We need the fixed outer panel for one corner of a vehicle's low body, 40 a year. It closes the body between a side hatch and an end door.

Measure from the sharp corner where the side and end planes would meet, and heights from the floor. The hatch's edge is 478 mm along the side; the door's edge is 192 mm along the end. Both stand flush with the planes. Steel posts stand behind, square tubes with corners rounded to 7.5 mm, their faces 2 mm inside the planes: one from 454 to 494 mm along the side, one from 149 to 189 mm along the end.

The deck's underside is at 677 mm, and its corner is rounded to 110 mm. A removable skirt ends at 342 mm below. People brush past, and coolant splashes it. It carries no load beyond a knock.

One bent sheet avoids a welded seam on the most exposed corner. I choose DC01 because it bends and welds well, and 2 mm because that fills the step from the posts to the flush outside.

The sheet is laser cut and its corner rolled to an outside radius of 110 mm, in line with the deck above. It ends 474 mm along the side and 188 mm along the end, so hatch and door each have a 4 mm gap. That leaves 20 mm of lap on the side post and 39 mm on the end post, of which 12.5 mm and 25 mm touch flat steel. At the door the sheet's edge stands 3.8 mm off the post's rounded corner, too far to weld, so the stitch welds go inside, along the side of each post that faces the bend.

It is 332 mm high, from 345 mm up to the deck's underside. The 3 mm below lets the skirt come off without scraping the paint. The cut edges are broken by 0.3 mm, for passing hands and so that the powder coat holds on them.

CAD program (build123d, mm):

```python
"""Near corner skin. The origin is on the floor under the vehicle's middle, with z up; the sharp corner that the brief measures from is at x = 850, y = -460, the side runs along x and the end along y."""

from functools import cache
from build123d import *

LENGTH, WIDTH, CORNER, SKIN, PLATE = 1700, 920, 110, 2, 3
DECK_Z = 680
SILL_Z = 345
END_X, SIDE_Y = LENGTH / 2, WIDTH / 2
HATCH_X = (-127, 372)
END_DOOR_Y = 268
GAP = 4
EDGE_BREAK = 0.3  # on the sheet's cut edges


def outline(points, mode=Mode.ADD):
    """Sketches a polygon of (x, y) corners; a third number rounds that corner."""
    flat = [p[:2] for p in points]
    turn = sum(a[0] * b[1] - a[1] * b[0] for a, b in zip(flat, flat[1:] + flat[:1]))
    face = Face(Wire.make_polygon(flat if turn > 0 else flat[::-1]))
    for x, y, radius in (p for p in points if len(p) == 3):
        face = face.fillet_2d(radius, [face.vertices().sort_by_distance((x, y, 0))[0]])
    add(face, mode=mode)


def folded(path, t, z0, z1):
    """Extrudes a bent sheet from the (x, y, outside radius) corners of its outer face, listed anticlockwise."""
    points = [Vector(*p[:2]) for p in path]
    inward = [Vector(0, 0, 1).cross((b - a).normalized()) * t for a, b in zip(points, points[1:])]
    shifts = [inward[0], *(a + b for a, b in zip(inward, inward[1:])), inward[-1]]
    inner = [(*tuple(p + s)[:2], *(r - t for r in q[2:])) for p, s, q in zip(points, shifts, path)]
    with BuildSketch(Plane.XY.offset(z0)) as section:
        outline([*path, *inner[::-1]])
    extrude(section.sketch, z1 - z0, dir=(0, 0, 1))


def break_edges(sheet, t, size):
    """Chamfers the cut edges of a sheet on both sides. Round holes, which screws and fittings cover, stay as cut; so does all with a size of 0."""
    if size:
        cut = [face for face in sheet.faces() if face.area < t / 2 * face.outer_wire().length]
        sides = {edge for face in sheet.faces() if face not in cut for edge in face.edges()}
        chamfer([edge for face in cut for edge in face.edges() if edge in sides and not edge.is_closed], size)


@cache
def make_near_corner_skin(edge=EDGE_BREAK):
    with BuildPart() as skin:
        folded([(HATCH_X[1] + GAP, -SIDE_Y), (END_X, -SIDE_Y, CORNER), (END_X, -END_DOOR_Y - GAP)], SKIN, SILL_Z, DECK_Z - PLATE)
        break_edges(skin, SKIN, edge)
    return skin.part


result = make_near_corner_skin()
```
